An idler gear links two drive gears in the cheek of a robot's hand. It needs a fixed axle. Distances are from the cheek's machined face.

- The cheek is ductile iron, with a reamed 16 mm hole 21 deep.
- The gear turns on one 6203 bearing (17 × 40 × 12), which must sit at 15 to 27 and be held both ways.
- A cover's ceiling stands at 31.
- Both meshes together push the gear sideways with up to 1.4 kN, reversing.
- The pin must neither turn nor work loose; grease all round.
- Gear and bearing must come off for service with the pin in place.
- 300 a year.

The load acts at the bearing's middle, 21 mm from the cheek. At the face the pin sees 1,400 × 21 = 29,400 N mm. On a 16 mm section that is 73 MPa, which 42CrMo4 carries under reversing load without trouble.

The root is 16.04 across and 18 long, pressed into the reamed hole. It stops 3 mm short of the hole's floor, so the collar seats first. That collar, 22 across and 15 long, bears on the cheek's face and sets the bearing's place.

The bearing's seat is 16.985 across, for a ring that slides on and off by hand. A seat of 16.995 would be too tight for some rings: a 6203's bore may be 0.008 under 17, which makes a press of 0.003. The seat is held between 16.98 and 16.99, so that every ring has 0.002 to 0.02 of play. A circlip groove 16.2 across and 1.1 wide starts at 27, right at the bearing's front face, and keeps it there. The pin ends at 30, which leaves 1 mm under the cover. Everything is turned in line, and the ends are chamfered 0.5 for the press and the bearing.

CAD program (build123d, mm):

```python
"""Idler pin, along z. The cheek's machined face, from which the brief measures, is at z = 98; the root lies below it."""

import math
from typing import NamedTuple
from build123d import *

X = Vector(1, 0, 0)
Z = Vector(0, 0, 1)
ON_PLANE = (Align.CENTER, Align.CENTER, Align.MIN)


class Round(NamedTuple):
    """A turned shape along z: where it starts, then (diameter, up to z) outside and inside; land is the outside step that a seal's lip runs on, and the end that has its cone."""
    start: float
    outside: list
    inside: list = []
    land: tuple = ()


class Groove(NamedTuple):
    diameter: float
    start: float
    end: float
    inside: bool = False


class Circlip(NamedTuple):
    """A circlip of DIN 471, or of DIN 472 for a bore: its size, the diameter and width of its groove, its thickness and its greatest radial width."""
    size: int
    root: float
    slot: float
    thickness: float
    width: float

    @property
    def inside(self):
        return self.root > self.size

    def groove(self, face, side):
        """The groove on this side of the face that the clip holds."""
        return Groove(self.root, *sorted((face, face + side * self.slot)), self.inside)


EDGE = 0.5
SLIDE = 0.015  # taken off the bearing's seat, under the ring's nominal bore of 17; the seat is held between 16.98 and 16.99
BEARING = {"6008": (40, 68, 15), "6014": (70, 110, 20), "6203": (17, 40, 12), "6804": (20, 32, 7), "6809": (45, 58, 7), "6818": (90, 115, 13),
           "6824": (120, 150, 16), "6902": (15, 28, 7), "6904": (20, 37, 9), "6910": (50, 72, 12), "7002": (15, 32, 9), "22207": (35, 72, 28), "DU5590": (55, 90, 60)}
SEAL_CONE, SEAL_DROP = 20, {20: 2, 48: 3.5, 50: 3.5, 68: 4}  # DIN 3760 lead-in: its angle, and how far under each land's diameter it starts
CIRCLIPS = {"Circlip": Circlip(17, 16.2, 1.1, 1, 2.3), "Circlip 20": Circlip(20, 19, 1.3, 1.2, 2.6), "Circlip 48": Circlip(48, 45.5, 1.85, 1.75, 5), "Circlip 70": Circlip(70, 67, 2.65, 2.5, 6.6),
            "Bore circlip 37": Circlip(37, 39, 1.6, 1.5, 3.6), "Bore circlip 72": Circlip(72, 75, 2.65, 2.5, 6.4)}
GEAR_5_X = 164
LOCATING_4, LOCATING_5, LOCATING_6 = [(x, x + BEARING[number][2]) for x, number in ((290, "6014"), (215, "6910"), (238, "6904"))]
CLIPS = {  # circlip, the face that it holds, and its side of that face
    "outer hub": ("Circlip 70", LOCATING_4[1], 1), "outer hub's bore": ("Bore circlip 72", LOCATING_5[0], -1),
    "middle hub": ("Circlip 48", GEAR_5_X, -1), "middle hub's bore": ("Bore circlip 37", LOCATING_6[0], -1),
    "inner shaft, rear": ("Circlip 20", LOCATING_6[0], -1), "inner shaft, front": ("Circlip 20", LOCATING_6[1], 1), "idler pin": ("Circlip", 125, 1)}
GROOVES = {name: CIRCLIPS[clip].groove(face, side) for name, (clip, face, side) in CLIPS.items()}
FAR_Y = 98
IDLER_PIN = Round(80, [(16.04, FAR_Y), (22, 113), (17 - SLIDE, 128)])


def outline(points, plane=Plane.XY):
    """A sketch through points (x, y); a third number rounds that corner, or bevels it if negative."""
    with BuildSketch(plane) as sketch:
        Polygon(*[p[:2] for p in points], align=None)
        for x, y, radius in (p for p in points if len(p) > 2):
            (fillet if radius > 0 else chamfer)(sketch.vertices().sort_by_distance((x, y, 0))[0], abs(radius))
    return sketch.sketch


def spin(points, plane=Plane.XY, mode=Mode.ADD):
    """Revolves points (radius, height) about the plane's normal."""
    revolve(outline(points, Plane(plane.origin, plane.x_dir, -plane.y_dir)), Axis(plane.origin, plane.z_dir), mode=mode)


def drill(*groups):
    for holes in groups:
        if holes.stretch:
            with BuildSketch(holes.plane) as slots, Locations(*holes.points):
                SlotCenterToCenter(holes.stretch, holes.drill)
            extrude(slots.sketch, amount=-holes.depth, mode=Mode.SUBTRACT)
            continue
        with Locations(holes.plane), Locations(*holes.points):
            for diameter, depth in ((holes.drill, holes.depth), (holes.thread, holes.thread_depth)):
                if diameter:
                    with Locations((0, 0, -depth)):
                        Cylinder(diameter / 2, depth + 4, align=ON_PLANE, mode=Mode.SUBTRACT)


def contour(start, steps, outward=1, land=()):
    """Points (radius, z) along turned steps, each outer corner chamfered and a seal's land led in by its cone; outward is -1 in a bore."""
    points = []
    for k, (diameter, end) in enumerate(steps):
        r, low = diameter / 2, steps[k - 1][1] if k else start
        for other, z, way in ((k - 1, low, 1), (k + 1, end, -1)):
            proud = not 0 <= other < len(steps) or outward * (r - steps[other][0] / 2) > 0
            edge, angle = (SEAL_DROP[diameter] / 2, SEAL_CONE) if land == (k, -way) else (EDGE, 45)
            edge = edge if not 0 <= other < len(steps) else min(edge, abs(r - steps[other][0] / 2))
            points += [(r - outward * edge, z), (r, round(z + way * edge / math.tan(math.radians(angle)), 4))][::way] if proud else [(r, z)]
    return [p for p, before in zip(points, [None, *points]) if before is None or math.dist(p, before) > 1e-6]


def turned(shape, plane=Plane.XY):
    end = shape.outside[-1][1]
    bore = contour(shape.start, shape.inside, -1) if shape.inside else [(0, shape.start)]
    if not shape.inside or shape.inside[-1][1] < end:
        bore = [*bore[:-2], (shape.inside[-1][0] / 2, shape.inside[-1][1]), (0, shape.inside[-1][1])] if shape.inside else bore
        bore.append((0, end))
    spin(contour(shape.start, shape.outside, land=shape.land) + bore[::-1], plane)


def key_shape(key, diameter, middle, play=0):
    """The sketch of a key on the floor of its seat, on the +x side of a shaft along z."""
    with BuildSketch(Plane((diameter / 2 - key.height / 2, 0, middle), x_dir=Z, z_dir=X)) as sketch:
        SlotOverall(key.length + play, key.width + play)
    return sketch.sketch


def keyseat(key, diameter, middle):
    extrude(key_shape(key, diameter, middle), amount=key.height, dir=X, mode=Mode.SUBTRACT)


def grooved(groove):
    r = groove.diameter / 2
    mouth = r - 3 if groove.inside else r + 3
    spin([(r, groove.start), (mouth, groove.start), (mouth, groove.end), (r, groove.end)], mode=Mode.SUBTRACT)


shape = IDLER_PIN
holes = ()
keyseats = ()
grooves = [GROOVES["idler pin"]]

with BuildPart() as part:
    turned(shape)
    for groove in grooves:
        grooved(groove)
    for key in keyseats:
        keyseat(*key)
    drill(*holes)

result = part.part
```
